Background: a robotic mower's battery is changed from below, through a bay with a plug-in cover. This part seals the cover in the bay.

- Datum: the bay's centre in plan, and the tub's underside as z 0. Sizes in mm.
- The cover's plug is 108.6 × 46.6 at z 0, with corner radii of 6.3.
- The bay's wall round it is 112.6 × 50.6 at z 0, with radii of 8.3. Both lean in by 0.6° upward, so the gap stays 2.0.
- The seal's room runs from the cover's flange at z 0 to a shoulder at z 3.6. A 0.5 bevel at the bay's mouth leads it in.
- Only four screws hold the flange, in two pairs 127 apart, so the seal mustn't push the cover off.
- Hose jets (IP66), frost, and years at rest between openings.

With screws only near the ends, a seal squeezed under the flange would bow the cover and leak in the middle. This one works sideways, between plug and wall, so its squeeze doesn't depend on the screws at all.

A round cord of 2.5 mm in the 2.0 mm gap is squeezed by 20%. It fills 4.9 mm² of the 7.2 mm² available, so it has room to spread and isn't forced against the flange.

The ring is moulded to the middle of the gap, 110.6 × 48.6 mm on its centre line with corners of 7.3 mm. It therefore sits on the plug with less than 1% of stretch, and hardly thins at the corners. It lies 1.8 mm above the tub's underside, halfway up its room.

Silicone is chosen since it stays springy through frost and long rest. A moulded ring has no joint to slide over the bevel.

The model, in build123d:

```python
"""Battery seal. Drawn at its free size; it is squeezed by 20% between the cover's spigot and the bay, so the cover needn't press on it. Here the bay's centre lies at x 0, y 61, and the tub's underside at z 55."""

from math import atan2, cos, tan
from build123d import *

WALL = 3.6
KEEL_Z = 55
BATTERY = (108, 46, 72)
BATTERY_Y = 61
BAY_PLAY = 0.3
BAY_CORD = 2.5
BAY_GLAND = 2


def rect(x0, x1, y0, y1, r=0):
    (x0, x1), (y0, y1) = sorted((x0, x1)), sorted((y0, y1))
    return [(x0, y0, r), (x1, y0, r), (x1, y1, r), (x0, y1, r)]


def outline(corners, grow=0.0, z=0.0):
    """A closed wire round (x, y, radius) corners, counter-clockwise, grown outward."""
    points, arcs = [Vector(c[0], c[1], z) for c in corners], []
    for k, here in enumerate(points):
        a, b = (here - points[k - 1]).normalized(), (points[(k + 1) % len(points)] - here).normalized()
        turn = atan2(a.cross(b).Z, a.dot(b))
        out = Vector(a.Y + b.Y, -a.X - b.X).normalized()
        tip = here + out * (grow / cos(turn / 2))
        r = corners[k][2] if len(corners[k]) > 2 else 0
        r = r and max(r + (grow if turn > 0 else -grow), 0.3)
        leg = r * tan(abs(turn) / 2)
        arcs.append((tip - a * leg, tip + (b - a).normalized() * (r / cos(turn / 2) - r), tip + b * leg))
    edges = []
    for k, (start, middle, end) in enumerate(arcs):
        if (end - start).length > 1e-6:
            edges.append(Edge.make_three_point_arc(start, middle, end))
        edges.append(Edge.make_line(end, arcs[(k + 1) % len(arcs)][0]))
    return Wire(edges)


def bay_plan():
    """The battery's outline."""
    return rect(-BATTERY[0] / 2, BATTERY[0] / 2, BATTERY_Y - BATTERY[1] / 2, BATTERY_Y + BATTERY[1] / 2, 6)


path = outline(bay_plan(), BAY_PLAY + BAY_GLAND / 2, KEEL_Z + WALL / 2)
d = BAY_CORD

with BuildPart() as seal:
    with BuildSketch(Plane(path @ 0, z_dir=path % 0)):
        Circle(d / 2)
    sweep(path=path)

result = seal.part
```
